The pivots of our washing vehicle's arm and blade turn on 40 mm pins. Each pin must stay still in its fork, or it wears the fork instead of the bush. Design the piece that stops it turning.

Taking the pin's axis as datum: the head is round, 58 mm across and 8 mm thick, and lies on the outer face of a steel fork plate. One side of the head is cut to a flat 24 mm from the axis. Friction can put up to 320 Nm on the pin. The pin must still pull straight out for service. It all lives outdoors in wet sand. There are ten such pins on a machine, so 300 pieces a year.

The head already has a flat, so a plain bar beside it is enough. It is laser-cut from 8 mm S355, as thick as the head, and welded to the fork, which is steel too. Nothing overlaps the head, so the pin still draws straight out.

The bar's face stands 24.3 mm from the axis. That 0.3 mm lets the pin go in without fitting, and costs about one degree of turn before the flat's corner touches. The flat is 32.6 mm long, and the bar at 36 mm covers all of it.

At its corner, 16 mm off centre, 320 Nm becomes 20 kN. The bar is 10 mm wide. A weld of 4 mm throat along its back and two ends, 56 mm in all, carries that at about 90 MPa in direct shear. The push is off centre, so it also twists the weld with 320 Nm. On a polar moment of 43 400 mm⁴ that adds up to 146 MPa, 20 mm from the weld's centroid. Together they make about 230 MPa at the loaded end, where a fillet weld in S355 is allowed about 240: it holds, with little to spare. The corners have a radius of 1 mm.

The model, in build123d:

```python
"""Pin keeper 40."""

import math
from build123d import *

PIN_HEAD = {25: (38, 6), 40: (58, 8)}
PIN_FLAT = {25: 15, 40: 24}
KEEPER = {25: (8, 24), 40: (10, 36)}
FORK_PLAY = 0.3


def polar(r, angle, centre=(0, 0)):
    return (centre[0] + r * math.cos(math.radians(angle)), centre[1] + r * math.sin(math.radians(angle)))


def heading(a, b):
    return math.degrees(math.atan2(b[1] - a[1], b[0] - a[0]))


def moved(points, by):
    return [(p[0] + by[0], p[1] + by[1], *p[2:]) for p in points]


def mirrored(points):
    return [(-p[0], *p[1:]) for p in points]


def both_halves(points):
    return [*points, *mirrored(points)[::-1]]


CUT = Mode.SUBTRACT


def outline(*corners, mode=Mode.ADD):
    """A closed figure. A corner is (x, y), (x, y, fillet radius) or (x, y, 0, radius), where the outline runs round that point."""
    corners = [(*c, 0, 0)[:4] for c in corners]
    if sum(a[0] * b[1] - a[1] * b[0] for a, b in zip(corners, corners[1:] + corners[:1])) < 0:
        corners.reverse()
    runs = []
    for a, b in zip(corners, corners[1:] + corners[:1]):
        way = heading(a, b) + math.degrees(math.asin((a[3] - b[3]) / math.dist(a[:2], b[:2])))
        runs.append([polar(a[3], way - 90, a), polar(b[3], way - 90, b), way])
    arcs = []
    for k, corner in enumerate(corners):
        before, after = runs[k - 1], runs[k]
        if corner[2]:
            back = corner[2] * abs(math.tan(math.radians(after[2] - before[2]) / 2))
            before[1], after[0] = polar(-back, before[2], corner), polar(back, after[2], corner)
        if corner[2] or corner[3]:
            arcs.append(Edge.make_tangent_arc(before[1], polar(1, before[2]), after[0]))
    face = Face(Wire(arcs + [Edge.make_line(a, b) for a, b, _ in runs if math.dist(a, b) > 1e-6]))
    add(face if face.normal_at().Z > 0 else -face, mode=mode)


def holes(d, *centres):
    with Locations(*centres):
        Circle(d / 2, mode=CUT)


def plate(t, corners, *drilled):
    """A flat piece: its outline, or its diameter, and its holes as (diameter, centre, ...)."""
    with BuildPart() as piece:
        with BuildSketch():
            outline(*corners) if isinstance(corners, list) else Circle(corners / 2)
            for d, *centres in drilled:
                holes(d, *centres)
        extrude(amount=t)
    return piece.part


def oblong(w, h, r=0):
    return both_halves([(w / 2, -h / 2, r), (w / 2, h / 2, r)])


d = 40

(width, length), face = KEEPER[d], PIN_FLAT[d] + FORK_PLAY

result = plate(PIN_HEAD[d][1], moved(oblong(width, length, 1), (face + width / 2, 0)))
```
